This piece turns with the waist of a desktop robot arm and carries its two shoulder servos, under 7 N m of tipping and 6.5 N m of drive torque. Below it, measured from the waist axis, lie a drive hub with a 16 mm spigot, M3 threads at (±20.5, ±12.5) and a shim on top, picked from 0.3 to 0.8 mm at assembly, the turning ring of a bearing with a flat face from 60 to 84 mm diameter and M5 threads on the diagonals at 36 mm radius, and 0.75 mm lower the rim of a fixed drum, 124 mm across, whose opening it should cover. Above it a 3 mm foot plate and the servos are held from below by M2.5 screws at (±10, ±14) and (±10, ±30), in threads 4.8 mm deep; a cable grommet needs a 14 mm hole at (22, 0). Dry indoor use; 100 a year.

A flat disc does the whole job, so it is laser-cut from 3 mm aluminium 5052-H32 and anodised black. At 125 mm diameter it just covers the drum's rim.

The ring's flat face backs the disc close to the servos' outer screws, so the sheet hardly spans anything and needs no ribs. Drive torque comes in through the hub's four screws, 24 mm from the axis: 6.5 / (4 × 0.024) = 68 N each.

The servos' eight screws enter from below, where the hub's shim and the bearing lie against the disc. Their heads must therefore sit flush, and the holes are drilled and countersunk after cutting; the sheet is thick enough to leave metal under each head. The centre hole is 16.3 mm, which clears the spigot by 0.15 mm a side.

CAD program (build123d, mm):

```python
"""Turntable."""

import math
from types import SimpleNamespace
from build123d import *

CLEAR = {2: 2.3, 2.5: 2.8, 3: 3.4, 4: 4.5, 5: 5.5}  # clearance holes
SINK = 2.24  # ISO 10642 head, in diameters
LARGE = SimpleNamespace(w=33.5, h=58.5, d=44, head=13.75, corner_x=(-10.5, 41.5), corner_y=13.5, side_x=(6.5, 38.5), hole_z=8, foot_y=10,
                        horn=26, proud=2.6, sunk=2, pcd=22, screw=2.5, boss=10, boss_h=2.3, bay_x=20, bay_deep=11, lid_holes=((10.5, 13.5), (24, -13.5)), head_holes=(),
                        stall=10.6, speed=180)
TRUNK_HOLE = 14
TABLE_T = 3
TABLE_D = 125
RING_IN_R = 36
DIAGONALS = (45, 135, 225, 315)
HUB_SPIGOT = 16
HUB_SCREWS = [(sx * 20.5, sy * 12.5) for sx in (-1, 1) for sy in (-1, 1)]
CABLE_HOLE = (22, 0)  # the trunk rises here
HUB_HOLES = (([(0, 0)], HUB_SPIGOT + 0.3), (HUB_SCREWS, CLEAR[3]), ([CABLE_HOLE], TRUNK_HOLE))  # in shim and turntable
FOOT_SCREWS = [(sx * LARGE.foot_y, sy * (LARGE.d / 2 + k * LARGE.hole_z)) for sx in (-1, 1) for sy in (-1, 1) for k in (-1, 1)]
CUT = Mode.SUBTRACT


def polar(r, angles):
    return [(r * math.cos(math.radians(a)), r * math.sin(math.radians(a))) for a in angles]


with BuildPart() as table:
    with BuildSketch():
        Circle(TABLE_D / 2)
        for points, d in (*HUB_HOLES, (polar(RING_IN_R, DIAGONALS), CLEAR[5])):
            with Locations(*points):
                Circle(d / 2, mode=CUT)
    extrude(amount=TABLE_T)
    with Locations(Plane.XY.rotated((180, 0, 0))), Locations(*FOOT_SCREWS):
        CounterSinkHole(CLEAR[2.5] / 2, 2.5 * SINK / 2, TABLE_T, 90)

result = table.part
```
